- Closes one long side of a floor-standing electrical cabinet, 555 long and 500 high, and carries an air service unit outside.
- Datum: the deck's top and the cabinet's left edge, seen from outside with the air unit in front. Positions are along / up.
- The cabinet's ends and top are one bent strip with an outside corner radius of 3. The panel is welded over its edge.
- The deck has M5 threads at 45, 277.5 and 510 along, 13.5 outside the panel's face.
- Inside, four M5 spacers steady the switchgear plate, at 80 and 490 / 170 and 370.
- Air unit, 0.9 kg: M5 threads at 160 and 295 / 410. Its 4 mm sensor cable enters at 272 / 482.
- Indoors, dust and knocks.
- 300 a year.

Nothing here is heavy, so flatness and easy welding decide. I choose 1.5 mm DC01, laser cut, bent once and powder coated after welding. At 300 a year this needs no tooling.

The lower edge turns outward into a foot that ends 25 from the panel's face. Its three 6.6 holes let M5 screws go in from outside, with 0.8 of play all round for the welded cabinet. The four spacer holes are also 6.6, to take up the difference between this welded cabinet and the separate switchgear plate.

The air unit's holes are 5.5, because it only has to match this sheet. A 12 mm hole passes the sensor's cable. The top corners are rounded to 3, so that they follow the strip's bends and leave no sharp tip.

The model, in CadQuery:

```python
"""Back panel, drawn where it stands in the machine: the deck's top lies at z = 150, the cabinet's left edge at y = 120, with y running along, and the panel's outer face at x = 137."""

import cadquery as cq

CLEAR = {2: 2.4, 3: 3.4, 4: 4.5, 5: 5.5, 6: 6.6, 8: 9, 10: 11}
DECK = (600, 1350)
DECK_Z = 150
END_Y = DECK[1] / 2
SHEET, CABINET_X, CABINET_TOP, FOOT_W = 1.5, 137, 650, 25
SWITCH_CABINET = (120, END_Y)
PANEL_YS = (170, 640)
DIN_ZS = (520, 320)
DIN_L = 430


def foot_screws(ys):
    return [(CABINET_X + FOOT_W / 2 + 1, y) for y in (ys[0] + 45, sum(ys) / 2, ys[1] - 45)]


def cabinet_side(x, ys, top=CABINET_TOP):
    """An upright panel whose outer face lies at x, with its foot."""
    knee, (y0, y1) = DECK_Z + 2 * SHEET, ys
    return (
        cq.Workplane("XZ", origin=(0, y0, 0))
        .moveTo(x, top)
        .lineTo(x - SHEET, top)
        .lineTo(x - SHEET, knee)
        .tangentArcPoint((x + SHEET, DECK_Z), relative=False)
        .lineTo(CABINET_X + FOOT_W, DECK_Z)
        .lineTo(CABINET_X + FOOT_W, DECK_Z + SHEET)
        .lineTo(x + SHEET, DECK_Z + SHEET)
        .tangentArcPoint((x, knee), relative=False)
        .close()
        .extrude(-(y1 - y0))
        .copyWorkplane(cq.Workplane("XY", origin=(0, 0, DECK_Z + SHEET)))
        .pushPoints(foot_screws(ys))
        .hole(CLEAR[6], SHEET)
    )


# (y, z) on the panel's outer face
AIR_UNIT, PRESSURE_LEAD = (330, 560), (62, 72)
AIR_THREADS = (-50, 85)
DIN_Y = sum(PANEL_YS) / 2
SPACER_HOLES = [(DIN_Y + side * (DIN_L / 2 - 10), z) for z in DIN_ZS for side in (-1, 1)]

panel = cabinet_side(CABINET_X, SWITCH_CABINET)
panel = panel.edges("|X and >Z").fillet(2 * SHEET)
panel = (
    panel.copyWorkplane(cq.Workplane("YZ", origin=(CABINET_X, 0, 0)))
    .pushPoints(SPACER_HOLES)
    .hole(CLEAR[6], SHEET)
    .pushPoints([(AIR_UNIT[0] + y, AIR_UNIT[1]) for y in AIR_THREADS])
    .hole(CLEAR[5], SHEET)
    .pushPoints([(AIR_UNIT[0] + PRESSURE_LEAD[0], AIR_UNIT[1] + PRESSURE_LEAD[1])])
    .hole(12, SHEET)
)

result = panel
```
